Six TO-220 output transistors shed up to 20 W each; this part carries the heat up into a car amplifier's finned roof. Measure x back from the transistors' mounting face, y from its middle, z up from the circuit board. Their tabs, 10 mm wide, span z 4.2 to 19.8, with M3 screws at z 17, y ±7.5, ±22.5 and ±37.5. Five sensors screw to the back at z 17, y 0, ±15 and ±30; their board holes will follow your back face. M3 screws rise through the board at x 3.5, y ±41, to z 4.4; tracks between them need 3 mm clear. The roof is at z 31, with M3 threads at x 15, y −38, −8 and 38, up to 0.3 mm out of place. Expect 95 °C and 10 g shocks in a dry boot. Each amplifier has two: 40,000 a year.

Heat has to climb from the tabs to the roof, so I use an angle in aluminium 6063-T6, extruded and sawn to 90 mm. It stands 31 mm high, with a 7 mm web and a flange 20 mm wide and 5 mm thick against the roof.

From the middle of a tab to the flange is 14 mm. With 15 mm of web per transistor, 20 W × 0.014/(200 × 0.007 × 0.015) gives a drop of about 13 K.

Milling away 4 mm between two 8 mm feet clears the tracks and still backs the whole of each tab. The feet have blind M3 threads 7.2 mm deep for the board screws.

Eleven M3 holes go through the web at 7.5 mm pitch, for transistors and sensors in turn, so screws from the two sides never meet. The three flange holes are 3.7 mm, and their 0.35 mm of play all round takes up the error of the roof threads.

The part in OpenSCAD (millimetres):

```openscad
// Output carrier.

$fn = 96;

EDGE_R = 0.5;
M3 = 3;
BLIND_THREAD = 7.2;
BLIND_DRILL = 8;
M3_CORE = 2.5;
STANDOFF_L = 30;
WASHER_T = 1;
STAND = STANDOFF_L + WASHER_T;
FLOAT_HOLE = 3.7;
WEB_T = 7;
WEB_Z = 4;
FOOT_L = 8;
FLANGE_T = 5;
FLANGE_W = 20;
FLANGE_HOLE = 15;
DEVICE_PITCH = 15;
DEVICE_Z = 17;
DEVICE_COUNT = 6;
FLANGE_HOLES = [-38, -8, 38];
// on the back of the web, where they take the temperature of the output MOSFETs
SENSORS = ["Bias transistor", "Fan thermostat", "Bias transistor", "Thermal cut-out", "Bias transistor"];

length = DEVICE_COUNT * DEVICE_PITCH;
eps = 0.01;

function spaced(count, pitch) = [for (i = [0 : count - 1]) (i - (count - 1) / 2) * pitch];

function along_web(names) = spaced(len(names), DEVICE_PITCH);

function web_holes() = concat(spaced(DEVICE_COUNT, DEVICE_PITCH), along_web(SENSORS));

function carrier_feet() = [for (y = spaced(2, length - FOOT_L)) [WEB_T / 2, y]];

module carrier_section() {
    // outer corners
    offset(r = EDGE_R) offset(delta = -EDGE_R)
        // inner corner
        offset(r = -EDGE_R) offset(delta = EDGE_R)
            polygon([
                [0, 0], [WEB_T, 0], [WEB_T, STAND - FLANGE_T],
                [FLANGE_W, STAND - FLANGE_T], [FLANGE_W, STAND], [0, STAND]
            ]);
}

module carrier() {
    difference() {
        rotate([90, 0, 0])
            linear_extrude(height = length, center = true)
                carrier_section();

        // gap between the feet
        translate([-FLANGE_W, -(length - 2 * FOOT_L) / 2, -eps])
            cube([2 * FLANGE_W, length - 2 * FOOT_L, WEB_Z + eps]);

        // blind threads in the feet
        for (p = carrier_feet())
            translate([p[0], p[1], -eps]) {
                cylinder(d = M3, h = BLIND_THREAD + eps);
                cylinder(d = M3_CORE, h = BLIND_DRILL + eps);
            }

        // flange holes
        for (y = FLANGE_HOLES)
            translate([FLANGE_HOLE, y, STAND - FLANGE_T - eps])
                cylinder(d = FLOAT_HOLE, h = FLANGE_T + 2 * eps);

        // device and sensor holes through the web
        for (y = web_holes())
            translate([-eps, y, DEVICE_Z])
                rotate([0, 90, 0])
                    cylinder(d = M3, h = WEB_T + 2 * eps);
    }
}

carrier();
```
